Design the cover of a toy's gearbox. The datum is the output shaft's axis at the floor, Z up, in mm. It must:

1. Close on the lower half at z 32.25. That half has three 4.0 mm spigots, 1.2 high, with 2.3 mm screws through them, at (16.6, 4.9), (-25.9, 3.8) and (-4, 36.2). Their spacing varies by ±0.15 between mouldings. The half's wall is 1.3 thick, and its inside has corners at (-20.5, -11.4), (11.4, -11.4), (11.4, 10.3), (28.6, 10.3), (28.6, 30.8) and (-20.5, 30.8).
2. Steady two 2 mm steel pins at (-11.2, 20.5) and (-9.2, 9.2), whose tops reach z 48.1 and 50.7, ±0.5. Tooth forces are about 5 N, or 22 N in a jam.
3. Clear the gears, which reach z 47.7, and keep the one on the first pin from rising above z 35.8.
4. Guide a turning 5.4 mm hub on the datum axis, above z 48.
5. Hold the upper half of a motor, 25 long, 20 wide and 15 high. Its axis lies along X at y 20.5, z 32.25, its front at x 3.4. Its end bosses are 6 and 10 across. Two solder tags, 2 wide, stand 5 out of its rear end at y 13.3 and 27.7, from z 32.75 to 33.15.
6. Carry a circuit board at z 53, screwed at (-17, 8.5) and (8.5, 8.5).

Yearly need: 200,000.

The spigots' spacing varies more than a close fit allows, so each seat gets one job. The bore at (16.6, 4.9) is 4.05 mm and locates the cover. The seat at (-25.9, 3.8) is a slot, 4.05 wide and 4.4 long, which points at the first and only stops rotation. The third bore is 4.4, and its screw merely clamps. All three seats are 1.4 deep: at 1.2, just the spigots' height, a spigot moulded slightly tall would hold the joint open. That leaves 1.1 of each ear under its screw's head.

I mould the cover in ABS with 1.3 mm walls, open at the joint, so that every bore draws straight. The roof is at z 48 over the gears and steps down over the motor. Blind bores for the pins have 0.8 mm to spare above the nominal pin, which covers the longest one. A tube round the first pin ends at z 35.8 and keeps its gear down. The hub runs in a 5.55 mm bore, lengthened by a raised collar. Two posts with pilots and two plain rests carry the board, and half-round seats take the motor's bosses, and two notches in the end wall pass its tags.

CAD program (FreeCAD, mm):

```python
"""Gearbox upper. Its ears go over the spigots of the lower half: a close bore locates it, a slot keeps it from turning, and the third bore is free.
The bores for the pins take the longest pin. The shortest reaches at least 2.2 into them, 0.3 of it in the lead-in."""

import math
import FreeCAD as App
import Part
from FreeCAD import Vector

SIDES = (-1, 1)
THIN = 1.6
RIB = 1.2
DRAFT, FINE_DRAFT = 1.0, 0.6
PILOT_D = 1.8
CLEAR_D = 2.6
BOSS_D = 4.6
SHAFT_D = 2.0
LEAD_IN = 0.3
SPIGOT_D, SPIGOT, SPIGOT_PLAY = 4, 1.2, 0.05  # the lower half's spigots: diameter, height, and play in a close seat
SPIGOT_ROOM = 0.4  # play of a spigot in the directions in which it does not locate
SPIGOT_SEAT = SPIGOT + 0.2  # depth of a spigot's seat, so that a spigot moulded tall does not hold the joint open
BOX_WALL = 1.3
END_PLAY = 0.3
MODULE = 0.5
FACE = 2.5
FIRST_STAGE, SECOND_STAGE = (11, 35), (11, 41)
SECOND_BEARING, CROWN_BEARING = 135, 100
GEARBOX_Z, GEARBOX_ROOF = 23, 48
MOTOR_D = 20
MOTOR_FLATS = 15
MOTOR_LENGTH = 25
MOTOR_NOSE = (6, 1.6)
MOTOR_TAIL = (10, 2)
MOTOR_STANDOFF = 14.6
MOTOR_TAG_Y, MOTOR_TAG = 7.2, (2, 5)
MOTOR_ROOM = MOTOR_FLATS + 0.3
MOTOR_Z = GEARBOX_Z + THIN + MOTOR_ROOM / 2
GEARBOX_HOUSE = [(-20.5, -11.4), (11.4, -11.4), (11.4, 30.8), (-20.5, 30.8)]
GEARBOX_SCREWS = [(16.6, 4.9), (-25.9, 3.8), (-4, 36.2)]
EAR_TOP = MOTOR_Z + SPIGOT + BOX_WALL
SECOND_Z = 32.4
CROWN_PIN_Z = 24.1
SECOND_PIN_Z = 26.7
PIN_LENGTH = 24
PIN_SPARE = 0.8
MAIN_BOARD_AT = (0, 15)
MAIN_BOARD_Z = 53
MAIN_BOARD_SCREWS, MAIN_BOARD_RESTS = [(-17, -6.5), (8.5, -6.5)], [(-17, 8.5), (8.5, 8.5)]


def tan(degrees):
    return math.tan(math.radians(degrees))


def polar(r, degrees, about=(0, 0)):
    return about[0] + r * math.cos(math.radians(degrees)), about[1] + r * math.sin(math.radians(degrees))


def span(middle, size):
    return middle - size / 2, middle + size / 2


def centres(stage):
    return MODULE * sum(stage) / 2


SECOND_AT = polar(centres(SECOND_STAGE), SECOND_BEARING)
CROWN_AT = polar(centres(FIRST_STAGE), CROWN_BEARING, SECOND_AT)
MOTOR_X, MOTOR_Y = CROWN_AT[0] + MOTOR_STANDOFF, CROWN_AT[1]
GEAR_PINS = [(CROWN_AT, CROWN_PIN_Z), (SECOND_AT, SECOND_PIN_Z)]
BOARD_POSTS, BOARD_RESTS = ([(MAIN_BOARD_AT[0] + x, MAIN_BOARD_AT[1] + y) for x, y in places] for places in (MAIN_BOARD_SCREWS, MAIN_BOARD_RESTS))


def outline(corners, z, r=0.0, grow=0.0, inset=0.0):
    """A counterclockwise polygon with rounded corners, its sides moved outward by grow, then inward by inset about the same corner centres."""
    spots = [Vector(x, y, z) for x, y in corners]
    runs = []
    for a, b, c in zip(spots[-1:] + spots[:-1], spots, spots[1:] + spots[:1]):
        u, v = (b - a).normalize(), (c - b).normalize()
        out = Vector(u.y + v.y, -u.x - v.x, 0) * (1 / (1 + u.dot(v)))
        convex = math.copysign(1, u.cross(v).z)
        radius = max(r + convex * grow, 0.4) - convex * inset if r else 0
        corner, half = b + out * (grow - inset), math.acos(u.dot(v)) / 2
        leg = radius * math.tan(half)
        runs.append((corner - u * leg, corner + (v - u).normalize() * (radius / math.cos(half) - radius), corner + v * leg))
    edges = []
    for run, following in zip(runs, runs[1:] + runs[:1]):
        if r:
            edges.append(Part.Arc(*run).toShape())
        edges.append(Part.LineSegment(run[2], following[0]).toShape())
    return Part.Wire(edges)


def pad(corners, start, end, r=0.0, draft=DRAFT, grow=0.0):
    """An outline drawn along z from start to end. It has its size at start and narrows by the draft."""
    inset = abs(end - start) * tan(draft)
    return Part.makeLoft([outline(corners, start, r, grow), outline(corners, end, r, grow, inset)], True, True)


def peg(at, d, start, end, draft=0.0):
    """A round boss or hole along z. It has the diameter d at start and narrows by the draft."""
    base, way, length = Vector(at[0], at[1], start), Vector(0, 0, end - start), abs(end - start)
    if draft:
        return Part.makeCone(d / 2, d / 2 - length * tan(draft), length, base, way)
    return Part.makeCylinder(d / 2, length, base, way)


def bore(at, d, mouth, end, draft=0.0):
    """A hole from its mouth to its end, with a lead-in chamfer. It has the diameter d half way down."""
    way, depth = math.copysign(1, end - mouth), abs(end - mouth)
    wide, narrow = (d / 2 + s * (depth - LEAD_IN) / 2 * tan(draft) for s in (1, -1))
    profile = [(0, 0), (wide + LEAD_IN, 0), (wide, LEAD_IN), (narrow, depth), (0, depth), (0, 0)]
    face = Part.Face(Part.makePolygon([Vector(x, 0, mouth + way * z) for x, z in profile]))
    hole = face.revolve(Vector(0, 0, 0), Vector(0, 0, 1), 360)
    hole.translate(Vector(at[0], at[1], 0))
    return hole


def pilot(at, mouth, end):
    """The cored hole for a thread-forming screw."""
    return bore(at, PILOT_D, mouth, end, FINE_DRAFT)


MOTOR_BAY = [(0, MOTOR_Y - MOTOR_D / 2 - 0.2), (MOTOR_X + MOTOR_LENGTH + 0.2, MOTOR_Y - MOTOR_D / 2 - 0.2), (MOTOR_X + MOTOR_LENGTH + 0.2, GEARBOX_HOUSE[2][1]), (0, GEARBOX_HOUSE[2][1])]
GEARBOX_OUTLINE = [*GEARBOX_HOUSE[:2], (GEARBOX_HOUSE[1][0], MOTOR_BAY[0][1]), *MOTOR_BAY[1:3], GEARBOX_HOUSE[3]]
BULKHEAD = (MOTOR_X - 0.2 - RIB, MOTOR_X - 0.2), span(MOTOR_Y, 11)


def housing(low_top, top, grow=0.0):
    """The tall gear house with the lower motor bay at its side."""
    bay = pad(GEARBOX_OUTLINE, MOTOR_Z, low_top, r=1, grow=grow)
    bay = bay.common(Part.makeBox(40, 40, 20, Vector(0, 0, MOTOR_Z - 1)))
    return pad(GEARBOX_HOUSE, MOTOR_Z, top, r=1, grow=grow).fuse(bay).removeSplitter()


def ear_tab(at, start, end):
    """A lug that joins a screw outside the gearbox to the nearest wall."""
    x, y = at
    way = Vector(0, -1, 0) if y > GEARBOX_HOUSE[2][1] else Vector(1, 0, 0) if x < 0 else Vector(0, 1, 0)
    centre, side = Vector(x, y, start), Vector(-way.y, way.x, 0) * 3.1
    left, right, reach = centre + side, centre - side, way * 4.8
    nose = Part.Arc(left, centre - way * 3.1, right).toShape()
    sides = Part.makePolygon([right, right + reach, left + reach, left])
    return Part.Face(Part.Wire([nose] + sides.Edges)).extrude(Vector(0, 0, end - start))


def motor_seats():
    nose = Part.makeCylinder((MOTOR_NOSE[0] + 0.15) / 2, 4, Vector(MOTOR_X + 1, MOTOR_Y, MOTOR_Z), Vector(-1, 0, 0))
    tail = Part.makeCylinder((MOTOR_TAIL[0] + 0.15) / 2, 5, Vector(MOTOR_X + MOTOR_LENGTH + 4, MOTOR_Y, MOTOR_Z), Vector(-1, 0, 0))
    return [nose, tail]


def tag_notches():
    width = MOTOR_TAG[0] + 0.6
    return [Part.makeBox(4, width, 1.6, Vector(MOTOR_BAY[1][0] - 1, MOTOR_Y + s * (MOTOR_TAG_Y + 0.1) - width / 2, MOTOR_Z)) for s in SIDES]


CROWN_TOP = SECOND_Z + FACE + 0.6


def slot_outline(length, width, z):
    r, half = width / 2, (length - width) / 2
    return Part.Wire([
        Part.Arc(Vector(half, -r, z), Vector(half + r, 0, z), Vector(half, r, z)).toShape(),
        Part.LineSegment(Vector(half, r, z), Vector(-half, r, z)).toShape(),
        Part.Arc(Vector(-half, r, z), Vector(-half - r, 0, z), Vector(-half, -r, z)).toShape(),
        Part.LineSegment(Vector(-half, -r, z), Vector(half, -r, z)).toShape(),
    ])


def spigot_slot(at, toward, mouth):
    """The room for a spigot that only keeps a cover from turning: a slot with a lead-in, which points at the locating spigot."""
    width, length = SPIGOT_D + SPIGOT_PLAY, SPIGOT_D + SPIGOT_ROOM
    neck = slot_outline(length, width, mouth + LEAD_IN)
    lead_in = Part.makeLoft([slot_outline(length + 2 * LEAD_IN, width + 2 * LEAD_IN, mouth), neck], True, True)
    slot = Part.Face(neck).extrude(Vector(0, 0, SPIGOT_SEAT - LEAD_IN)).fuse(lead_in)
    slot.rotate(Vector(0, 0, 0), Vector(0, 0, 1), math.degrees(math.atan2(toward[1] - at[1], toward[0] - at[0])))
    slot.translate(Vector(at[0], at[1], 0))
    return slot


UPRIGHT_HUB_D = 5.4

roof, low_roof = GEARBOX_ROOF + BOX_WALL, MOTOR_Z + MOTOR_ROOM / 2
locating, slotted, free = GEARBOX_SCREWS

cover = housing(low_roof + BOX_WALL, roof, grow=BOX_WALL)
for at in GEARBOX_SCREWS:
    cover = cover.fuse(ear_tab(at, MOTOR_Z, EAR_TOP)).removeSplitter()
    cover = cover.cut(peg(at, CLEAR_D, MOTOR_Z, EAR_TOP))
cover = cover.cut(bore(locating, SPIGOT_D + SPIGOT_PLAY, MOTOR_Z, MOTOR_Z + SPIGOT_SEAT))
cover = cover.cut(spigot_slot(slotted, locating, MOTOR_Z))
cover = cover.cut(bore(free, SPIGOT_D + SPIGOT_ROOM, MOTOR_Z, MOTOR_Z + SPIGOT_SEAT))
cover = cover.cut(housing(low_roof, GEARBOX_ROOF))

(x0, x1), (y0, y1) = BULKHEAD
cover = cover.fuse(pad([(x0, y0), (x1, y0), (x1, y1), (x0, y1)], MOTOR_Z, GEARBOX_ROOF, draft=-FINE_DRAFT))
cover = cover.fuse(peg(CROWN_AT, 4.2, CROWN_TOP + END_PLAY, GEARBOX_ROOF, -FINE_DRAFT)).removeSplitter()
for (at, seat), mouth, play in zip(GEAR_PINS, (CROWN_TOP + END_PLAY, GEARBOX_ROOF), (0.2, 0.1)):
    end = seat + PIN_LENGTH + PIN_SPARE
    cover = cover.fuse(peg(at, BOSS_D, roof, end + 1.1, DRAFT))
    cover = cover.cut(bore(at, SHAFT_D + play, mouth, end, FINE_DRAFT))
cover = cover.fuse(peg((0, 0), UPRIGHT_HUB_D + 0.2 + 2 * BOX_WALL, roof, roof + 1.5))
cover = cover.cut(bore((0, 0), UPRIGHT_HUB_D + 0.15, GEARBOX_ROOF, roof + 1.5))
for at in BOARD_POSTS:
    cover = cover.fuse(peg(at, BOSS_D, MAIN_BOARD_Z, roof, -DRAFT))
    cover = cover.cut(pilot(at, MAIN_BOARD_Z, GEARBOX_ROOF))
for at in BOARD_RESTS:
    cover = cover.fuse(peg(at, 2, MAIN_BOARD_Z, roof, -DRAFT))
for tool in motor_seats() + tag_notches():
    cover = cover.cut(tool)

result = cover.removeSplitter()
Part.show(result)
```
